All the pull on a prosthetic hand, up to 500 N, reaches the forearm through this post. It turns in a ball cage; heights start at the post's end face. The cage's bore is 32.5 mm up to a ledge at 1.8 mm, then 30.8 mm. The ledge has six keyways, 1.5 mm deep, centred at 30, 125, 189, 232, 267 and 337° and 29, 43, 9, 19, 21 and 25° wide between the centres of their 1 mm end radii. Twenty 2 mm balls at 5.1 mm must be held out on a 32.7 mm circle, and sink 0.4 mm when the post rises 1.5 mm, at the half turn only. Under the cage, which is 34 mm across outside, two stop teeth 0.6 mm high end at 21.5 and 38.5°, with a gate 2.5 mm wide and 2.1 mm high between them; they must limit the turn to 168° each way. The post turns in clicks, 28 to the full circle, and can be pushed in by 0.6 mm against a spring. A 14 mm contact with a 16 mm flange hangs in the post from 14.5 mm, where a cap is held by four M2.5 screws at (±5, ±11) mm that enter 5.7 mm. Greased; 200 a year.

Balls roll on this post and claws rub under load, so it needs a hard skin over a tough core: 16MnCr5, turned, milled, case-hardened and ground.

The 30.7 mm barrel holds the balls out. A groove 0.4 mm deep lies at 3.6 mm, 1.5 mm below them, so it arrives under the balls exactly when the post has risen.

The 32.4 mm flange is cut into six claws, each placed half a turn from its keyway and at least 1° narrower. Because they are uneven, some claws always stay under the ledge at every other position. At least 9 mm² bears at every click, which is 56 MPa or less at 500 N.

A guard at 210°, 2 mm wide and 0.5 mm high, meets the stop teeth. It is lower than they are, so it clears the cage's skirt, and it passes under them only when the post is pushed in.

The bore is 14.1 mm, and the four threads are 7.2 mm deep. The end face also has a 24 mm recess and a ring of shallow notches.

The model, in CadQuery:

```python
"""Coupling body."""

import math
import cadquery as cq

CAGE_D = 34
RACE_D, FLANGE_D, FLANGE_TOP, BODY_TOP = 30.7, 32.4, 1.8, 14.5
RUN = 0.1  # the guard stays this much inside the cage's outside, on the diameter
BODY_RECESS_D, BODY_RECESS, BODY_TAP = 24, 3.5, 7.2
CASTLES, CASTLE_GAP, CASTLE_DEPTH = 12, 4, 0.5
BALL_Z = 5.1
CLAWS, CLAW_END_D, CLAW_ROOT_D = ((9, 8), (52, 18), (87, 20), (157, 24), (210, 28), (305, 42)), 2, RACE_D - 0.4  # direction and span
RELEASE_LIFT = 1.5
RELIEF_R = 1.5
RELIEF_DEPTH = 0.4
GUARD_AT = CLAWS[4][0]
GUARD_W = 2
GUARD_D = CAGE_D - RUN
COAX_D = 14
STACK_SCREWS = [(sx * 5, sy * 11) for sx in (-1, 1) for sy in (-1, 1)]


def polar(r, angle, centre=(0, 0)):
    return centre[0] + r * math.cos(math.radians(angle)), centre[1] + r * math.sin(math.radians(angle))


def turned(*profile):
    """A solid of revolution about z through points (diameter, z)."""
    return cq.Workplane("XZ").polyline([(d / 2, z) for d, z in profile]).close().revolve(360, (0, 0, 0), (0, 1, 0))


def arc_slot(r, start, end, width, height):
    """A slot with round ends along an arc about the origin."""
    mid, inner, outer = (start + end) / 2, r - width / 2, r + width / 2
    return (
        cq.Workplane("XY")
        .moveTo(*polar(outer, start))
        .threePointArc(polar(outer, mid), polar(outer, end))
        .threePointArc(polar(width / 2, end + 90, polar(r, end)), polar(inner, end))
        .threePointArc(polar(inner, mid), polar(inner, start))
        .threePointArc(polar(width / 2, start - 90, polar(r, start)), polar(outer, start))
        .close()
        .extrude(height)
    )


def coupling_body_profile():
    return [(BODY_RECESS_D, 0), (FLANGE_D, 0), (FLANGE_D, FLANGE_TOP), (RACE_D, FLANGE_TOP), (RACE_D, BODY_TOP - 0.4), (RACE_D - 0.8, BODY_TOP), (COAX_D + 0.7, BODY_TOP),
            (COAX_D + 0.1, BODY_TOP - 0.3), (COAX_D + 0.1, BODY_RECESS), (BODY_RECESS_D - 1.2, BODY_RECESS), (BODY_RECESS_D, BODY_RECESS - 0.6)]


def between(spans):
    """The arcs that are left between spans, each given by its direction and its width."""
    return [(a + v / 2, a + (b - a) % 360 - w / 2) for (a, v), (b, w) in zip(spans, (*spans[1:], spans[0]))]


def claw_gaps():
    end = math.degrees(math.asin(CLAW_END_D / (CLAW_ROOT_D + CLAW_END_D)))
    return [(a + end, b - end) for a, b in between(CLAWS)]


def guard_bar(width):
    """A bar from the axis outwards in the guard's direction."""
    return (
        cq.Workplane("XY")
        .rect(GUARD_D, width, centered=(False, True))
        .extrude(CASTLE_DEPTH)
        .rotate((0, 0, 0), (0, 0, 1), GUARD_AT)
    )


relief = (
    cq.Workplane("XZ")
    .moveTo(RACE_D / 2 - RELIEF_DEPTH + RELIEF_R, BALL_Z - RELEASE_LIFT)
    .circle(RELIEF_R)
    .revolve(360, (0, 0, 0), (0, 1, 0))
)
part = turned(*coupling_body_profile()).cut(relief)

for gap in claw_gaps():
    part = part.cut(arc_slot((CLAW_ROOT_D + CLAW_END_D) / 2, *gap, CLAW_END_D, FLANGE_TOP))

castle_gaps = (
    cq.Workplane("XY")
    .polarArray((BODY_RECESS_D + FLANGE_D) / 4, 180 / CASTLES, 360, CASTLES)
    .rect(6, CASTLE_GAP)
    .extrude(CASTLE_DEPTH)
)
part = part.cut(castle_gaps).cut(guard_bar(2 * CASTLE_GAP))

guard = (
    cq.Workplane("XY")
    .circle(GUARD_D / 2)
    .circle(BODY_RECESS_D / 2)
    .extrude(CASTLE_DEPTH)
    .intersect(guard_bar(GUARD_W))
)
part = part.union(guard)

screw_holes = (
    cq.Workplane("XY", origin=(0, 0, BODY_TOP))
    .pushPoints(STACK_SCREWS)
    .circle(2.5 / 2)
    .extrude(-BODY_TAP)
)
result = part.cut(screw_holes)
```
